A motor at the rear of a robot arm turns a pinion that travels along the arm, and this shaft joins them. Positions count from the front face of its front bearing, which has a 4 mm bore and is 4 mm wide. A coupling with a 4 mm bore begins at 471.6 mm and takes up to 8 mm of the shaft; its M3 set screw bears at 475.6 mm. The pinion has a square bore of 5.06 mm and slides between 22 and 467 mm while it is driven. The largest torque is 0.9 N m, on the arm's lift. With nine in each machine, 1,350 are needed a year.

The pinion has to slide and drive at once, and a square bar does that without a keyway or spline. Drawn 5 mm bar leaves 0.06 mm of play in the bore and needs no work over its length. Stainless 303 turns well and does not rust in a bore that wipes it clean.

The bar is sawn to 479.1 mm and an 8 mm journal is turned on each end. The front one is 4.006 mm thick, to be pressed into the bearing. The rear one is 3.98 mm, so that it slips into the coupling, and has a flat 0.5 mm deep where the set screw bears.

That flat is the weakest place. Counting only the 3.49 mm left across it, 0.9 N m gives 16 x 900 / (π x 3.49³) = 108 MPa in shear, which the steel stands. Both ends have lead-ins, the front one for the bearing and the rear one for pinion and coupling.

The part in build123d (millimetres):

```python
"""Square shaft."""

from functools import cache
from build123d import *

CUT = Mode.SUBTRACT
NOSE_Y = -352
BEARING_SINK = 0.4
SHAFT_FLAT = 0.5
SHAFT_W = 5
COUPLING_Y = 120


def block(xs, ys, zs, mode=Mode.ADD):
    with Locations((sum(xs) / 2, sum(ys) / 2, sum(zs) / 2)):
        Box(*(abs(b - a) for a, b in (xs, ys, zs)), mode=mode)


def spin(profile, mode=Mode.ADD):
    """A profile of (radius, z) revolved about z."""
    with BuildSketch(Plane.XZ) as sketch:
        Polygon(*profile, align=None)
    revolve(sketch.sketch, Axis.Z, mode=mode)


SHAFT_ENDS = (NOSE_Y + BEARING_SINK, COUPLING_Y + 7.5)
JOURNAL_L = 8
COUPLING_SCREW_Z = (4, 12)
FLAT_AT, FLAT_L = COUPLING_Y + COUPLING_SCREW_Z[0] - SHAFT_ENDS[0], 4


@cache
def make_square_shaft():
    """The front journal is pressed into its bearing; the rear one has a flat for the coupling's set screw."""
    with BuildPart() as shaft:
        length = SHAFT_ENDS[1] - SHAFT_ENDS[0]
        block((-SHAFT_W / 2, SHAFT_W / 2), (-SHAFT_W / 2, SHAFT_W / 2), (JOURNAL_L, length - JOURNAL_L))
        spin([(0, 0), (1.7, 0), (2.003, 0.3), (2.003, length / 2), (1.99, length / 2), (1.99, length - 0.3), (1.7, length), (0, length)])
        block((2 - SHAFT_FLAT, 2), (-2, 2), (FLAT_AT - FLAT_L / 2, FLAT_AT + FLAT_L / 2), CUT)
    return shaft.part


result = make_square_shaft()
```
